One block is to join the air lines of a vacuum lifter: a tank circuit and a pad circuit, kept apart except through a valve. Air at up to -85 kPa, 25 L/min.

Datum: the first of two 4.5 mm holes in the 5 mm base plate on which the block stands. X runs to the second hole at X 50, Y is across, Z is up.
- The valve sits on top, centred at X 27, Y -2, footprint 32 x 34 mm, held by four M3 at 25 x 26 mm. Its ports are at Y 5 (tank) and Y -7 (pad), sealed by O-rings of 5 mm inside diameter.
- Each circuit has a vacuum switch, G1/8, upright, 21 mm across. The microswitch on top is 24 mm long. It reaches 5 mm to one side of the axis and, with its plate, 6.5 mm to the other, so it sweeps 27.3 mm as the switch is screwed in. At its height a filter and the cover, both fitted later, leave only Y -17 to 16.5.
- The tank line leaves towards +X. The pad line and the gauge line, which reads the pad's vacuum, leave towards -Y. All are G1/8.
- Free width is Y -21 to 19. Free length is X -15 to 100. As far as X 6 the pump's motor hangs overhead, its underside at Z 37, and needs 5 mm of room to rock on its mounts.

Chips left inside would ruin the valve. 150 a year.

Two straight galleries solve it, one for each circuit. The block is 6061, 98 x 34 x 32 mm, milled and drilled from four sides.

Both galleries are 6 mm bores from the +X end, 66 mm deep, which carries them just past the valve's ports. They lie under their valve ports: tank at Y 5, Z 21, pad at Y -7, Z 10. The different heights leave 10 mm of metal between them. The tank line screws into one mouth and a plug closes the other.

Holes of 4.8 mm drop from the valve's face to each gallery. They stay inside the 5 mm O-rings, yet pass a deburring tool to clean the crossings before the block is flushed.

The switches stand at X 57 and X 81, on their own galleries, so their 21 mm bodies clear each other. The axes are 26.8 mm apart, less than the microswitches sweep, and across the block these would reach Y -19 and 17, into the filter and the cover. So both end along the block, plates outwards and 2 mm apart. The switch at X 81 goes in first and waits a quarter turn short of that while the other is screwed home; then it takes its last quarter turn. The pad line enters its gallery from the side at X 72. The gauge port at X 27 breaks into the pad's drop hole, which saves another drilling. Two M4 threads, 9 mm deep, hold the block from below.

The model, in CadQuery:

```python
"""Manifold. Two galleries, tank and pad, each lead to the valve and to a vacuum switch. The program's x is the brief's X, its y is -52 - Y and its z is -Z: the block is drawn upside down, with its foot at z = 0 and the valve's face at z = -32. Names that end in _Y and _Z give places along the program's x and y."""

import cadquery as cq

PX = (1, 0, 0)
PY = (0, 1, 0)
MZ = (0, 0, -1)
SIDES = (-1, 1)
PITCH = {3: 0.5, 4: 0.7, 5: 0.8, 8: 1.25}
G18 = 9.73
G18_CORE = 8.8
MANIFOLD_Y, MANIFOLD_Z, MANIFOLD_W, MANIFOLD_H = (-8, 90), -50, 34, 32
MANIFOLD_SCREWS, MANIFOLD_THREAD = [(0, -52), (50, -52)], 9
GALLERY_D, TANK_GALLERY, PAD_GALLERY = 6, (-21, -57), (-10, -45)  # z and y of each gallery's axis
CROSS_HOLE_D = 4.8  # from the valve's face down to a gallery: it passes a cross-hole deburring tool, and stays inside the O-ring
VALVE_Y = 27
VALVE_SCREWS = (25, 26)
VALVE_THREAD = 8
PUMP_SWITCH_Y, ALARM_SWITCH_Y, PAD_LINE_Y, PORT_THREAD = 57, 81, 72, 7
MANIFOLD_SIDE = MANIFOLD_Z + MANIFOLD_W / 2


def drilled(d, depth, thread=0, thread_depth=0):
    """A blind hole down from z = 0, with the drill's point; a thread is plain, at its major diameter."""
    point = 0.3 * d
    profile = [(0, 0)]
    if thread:
        profile += [(thread / 2, 0), (thread / 2, -thread_depth), (d / 2, -thread_depth)]
    else:
        profile += [(d / 2, 0)]
    profile += [(d / 2, -depth), (0, -depth - point)]
    return cq.Workplane("XZ").polyline(profile).close().revolve(360, (0, 0), (0, 1)).val()


def facing(origin, up):
    return cq.Location(cq.Plane(origin=origin, xDir=PY if up[0] else PX, normal=up))


def grid(a, b):
    return [(s * a / 2, t * b / 2) for s in SIDES for t in SIDES]


VALVE_HOLES = [(VALVE_Y + y, MANIFOLD_Z + z) for y, z in grid(*VALVE_SCREWS)]
GALLERIES = ((TANK_GALLERY, PUMP_SWITCH_Y), (PAD_GALLERY, ALARM_SWITCH_Y))
PORT_DEPTH = PORT_THREAD + 2
PAD_PORT, GAUGE_PORT = (PAD_GALLERY[0], PAD_LINE_Y, MANIFOLD_SIDE), (TANK_GALLERY[0], VALVE_Y, MANIFOLD_SIDE)  # the gauge taps the pad's way to the valve

manifold_screw = drilled(4 - PITCH[4], MANIFOLD_THREAD + 2, 4, MANIFOLD_THREAD)
valve_screw = drilled(3 - PITCH[3], VALVE_THREAD + 2, 3, VALVE_THREAD)
gallery = drilled(GALLERY_D, MANIFOLD_Y[1] - VALVE_Y + 3)
port = drilled(G18_CORE, PORT_DEPTH, G18, PORT_THREAD)

manifold = cq.Workplane("XY").box(
    MANIFOLD_Y[1] - MANIFOLD_Y[0], MANIFOLD_W, MANIFOLD_H, centered=False
).translate((MANIFOLD_Y[0], MANIFOLD_SIDE - MANIFOLD_W, -MANIFOLD_H))
for y, z in MANIFOLD_SCREWS:
    manifold = manifold.cut(manifold_screw.moved(cq.Location((y, z, 0))))
for y, z in VALVE_HOLES:
    manifold = manifold.cut(valve_screw.moved(facing((y, z, -MANIFOLD_H), MZ)))
for (x, z), switch_y in GALLERIES:
    gallery_end = facing((MANIFOLD_Y[1], z, x), PX)
    valve_port = facing((VALVE_Y, z, -MANIFOLD_H), MZ)
    switch_port = facing((switch_y, z, -MANIFOLD_H), MZ)
    cross_hole = drilled(CROSS_HOLE_D, MANIFOLD_H + x)
    manifold = (
        manifold.cut(gallery.moved(gallery_end))
        .cut(port.moved(gallery_end))
        .cut(cross_hole.moved(valve_port))
        .cut(cross_hole.moved(switch_port))
        .cut(port.moved(switch_port))
    )
for x, y, z in (PAD_PORT, GAUGE_PORT):
    manifold = manifold.cut(port.moved(facing((y, z, x), PY)))

result = manifold
```
